Eight of these posts in each rover tie the side walls to floor and lid, so 800 are needed a year. A post fills the 44.5 mm between a thin tray on the floor and the lid, and stands against the wall; M4 screws enter its ends in pairs 11 mm apart, 6.5 mm deep from below and, on four of the eight, 6 mm from above, and two more come through the wall 14.25 and 30.25 mm above the tray, 6 mm deep. A 3 mm pin in the middle of the pair rises 4 mm from below, and some posts must hold an equal pin, 8 mm long, that stands 2 mm proud at the top; the worst-placed post has a gearbox 15 mm from its middle, and takes 2.5 N m from the wall as the wheel tries to tilt it.

Threads in two directions and a fixed height call for metal: 6061-T6, milled to 8 x 22 x 44.5 mm. The two wall screws are 16 mm apart, so 2.5 N m pulls on one of them with about 2500/16 = 156 N, little for an M4 thread.

The 8 mm thickness leaves 2 mm of metal on each side of the end threads. These are 7.6 mm deep with a drill run-out to 8.7 mm, so no screw bottoms, and they stop 3.5 mm short of the cross threads, which go right through.

Between each pair is a 3.02 mm seat, 6 mm deep, with a small lead-in. It slips over the lower pin, and at the top it leaves 2 mm of an 8 mm pin standing. The same slip fit can't hold that upper pin by itself, so it is fixed in its seat with retaining compound. Both ends are alike, so the post can't be fitted upside down and one part serves all eight places.

The part in build123d (millimetres):

```python
"""Side block. The origin is at its middle, 22.25 mm above the tray; z points up, and x runs through the wall."""

from build123d import *

DOWN = (Align.CENTER, Align.CENTER, Align.MAX)
SIDES = (-1, 1)
BODY_H = 54
PLATE = 4
INNER_H = BODY_H - 2 * PLATE
BLOCK_T, BLOCK_L, BLOCK_EDGE = 8, 22, 0.3  # joining blocks behind the screws
SCREW_PAIR = 11
SIDE_SCREW_Z = 8
TRAY_T = 1.5  # the side blocks stand on the trays and clamp them
SIDE_BLOCK_H = INNER_H - TRAY_T
SIDE_TAP_DEPTH = 7.6
TAP_RUN_OUT = 1.1
DOWEL_SEAT_D, DOWEL_SEAT_L, DOWEL_DRILL_D, DOWEL_DRILL_L = 3.02, 6, 2.8, 6.6
height = SIDE_BLOCK_H
reach = BLOCK_L / 2
depth = SIDE_TAP_DEPTH
end_holes = ()

with BuildPart() as block:
    with Locations((0, (reach - BLOCK_L / 2) / 2, 0)):
        Box(BLOCK_T, reach + BLOCK_L / 2, height)
    mouths = [Plane((0, sy * SCREW_PAIR / 2, sz * height / 2), z_dir=(0, 0, sz)) for sy in (-1, 1) for sz in (-1, 1)]
    mouths += [Plane((0, reach, z), z_dir=(0, 1, 0)) for z in end_holes]
    with Locations(*mouths):
        Cylinder(2, depth, align=DOWN, mode=Mode.SUBTRACT)
        Cylinder(1.65, depth + TAP_RUN_OUT, align=DOWN, mode=Mode.SUBTRACT)
    with Locations(*[Plane((0, 0, sz * height / 2), z_dir=(0, 0, sz)) for sz in SIDES]):
        Cylinder(DOWEL_SEAT_D / 2, DOWEL_SEAT_L, align=DOWN, mode=Mode.SUBTRACT)
        Cylinder(DOWEL_DRILL_D / 2, DOWEL_DRILL_L, align=DOWN, mode=Mode.SUBTRACT)
        Cone(DOWEL_SEAT_D / 2, DOWEL_SEAT_D / 2 + BLOCK_EDGE, BLOCK_EDGE, align=DOWN, mode=Mode.SUBTRACT)
    with BuildSketch(Plane.YZ):
        with Locations((0, -SIDE_SCREW_Z), (0, SIDE_SCREW_Z)):
            Circle(2)
    extrude(amount=BLOCK_T, both=True, mode=Mode.SUBTRACT)

result = block.part
```
